A robot carries a long bandsaw by a square neck, which meets the saw's backbone at its middle. Both are welded aluminium tubes. The backbone's wall is too thin to take the neck directly, so a piece goes between them.

- Neck: 120 x 120 mm outside, 8 mm wall, centred on the backbone.
- Backbone: the face toward the neck is 140 mm wide, with 5 mm walls and outside corners of 6 mm radius.
- The robot can bend this joint with 3,060 N m at most, across the backbone or along it, as it can turn the saw about the neck's axis. It can twist the joint about that axis with 1,960 N m.
- The saw's inertia about the neck's axis is tightly limited: it has 104 kg m² of the 105 that the robot's wrist is rated for. Its weight is well within the limit.
- Ten a year.

The neck's walls land 11.5 mm inside the backbone's side walls. Bending of 3,060 N m puts 3,060 / 0.112 = 27 kN on each neck wall, and at that offset 314 N m on whatever lies beneath. Over the neck's 120 mm, the 5 mm tube wall alone would see 628 N/mm². A 12 mm plate would see 109, and a 20 mm plate sees 39, with the tube wall under it to help. Bending along the backbone brings 14 kN to each corner of the neck, and so 157 N m. Over half the neck's side, 60 mm, that is 109 and 39 again, with a higher peak at the corner itself.

Welding softens this alloy to a yield of about 110 N/mm² beside the seams, so a 12 mm plate would have no reserve, and this one is 20 mm thick. The neck's designer is asked for a neck 57 mm long, 8 mm shorter than a 12 mm plate would need, so that the saw sits no further from the robot. Together that adds 0.6 kg, but so near the neck's axis it is less than 0.01 kg m². The joint is still to be proof-loaded.

This is a flat 20 mm plate of 6061, water-jet-cut and of the same alloy family as its neighbours for welding. It is as wide as the backbone, 140 mm, so its long edges lie over the side walls, and the tube's rounded corners form a groove for the seams. The plate is 260 mm long, which leaves each seam 230 mm between the rounded corners. The two seams take the twist with 1,960 / 0.14 = 14 kN each, or 61 N per mm. Bending across the backbone pulls harder on one of them, with 3,060 / 0.14 = 22 kN, or 182 N per mm over the neck's 120 mm. Bending along the backbone pulls hardest, with 14 kN at each corner of the neck, or 228 N per mm over 60 mm. In the groove between a square edge and a corner of 6 mm radius, a throat of only about 2 mm can be counted on, and it would see 114 N/mm². So the plate's long edges have a bevel milled underneath, 6 mm at 45°. A throat of 5 mm then carries the pull at 46 N/mm². The corners have a 15 mm radius, and there is a 70 mm hole in the middle.

The part in CadQuery (millimetres):

```python
"""Doubler."""

import cadquery as cq

DOUBLER = (260, 20)
BEVEL = 6  # at 45 degrees under the long edges, to open the groove for the seams
BACKBONE = (100, 140, 5, 6)

doubler = (
    cq.Workplane("XY")
    .box(DOUBLER[0], BACKBONE[1], DOUBLER[1], centered=(True, True, False))
    .edges("|Z")
    .fillet(15)
    .faces(">Z")
    .workplane()
    .hole(70)
)

edge = BACKBONE[1] / 2
bevel = (
    cq.Workplane("YZ")
    .polyline([(edge - BEVEL - 1, -1), (edge + 1, -1), (edge + 1, BEVEL + 1)])
    .close()
    .extrude(DOUBLER[0] / 2, both=True)
)
doubler = doubler.cut(bevel).cut(bevel.mirror("XZ"))

result = doubler
```
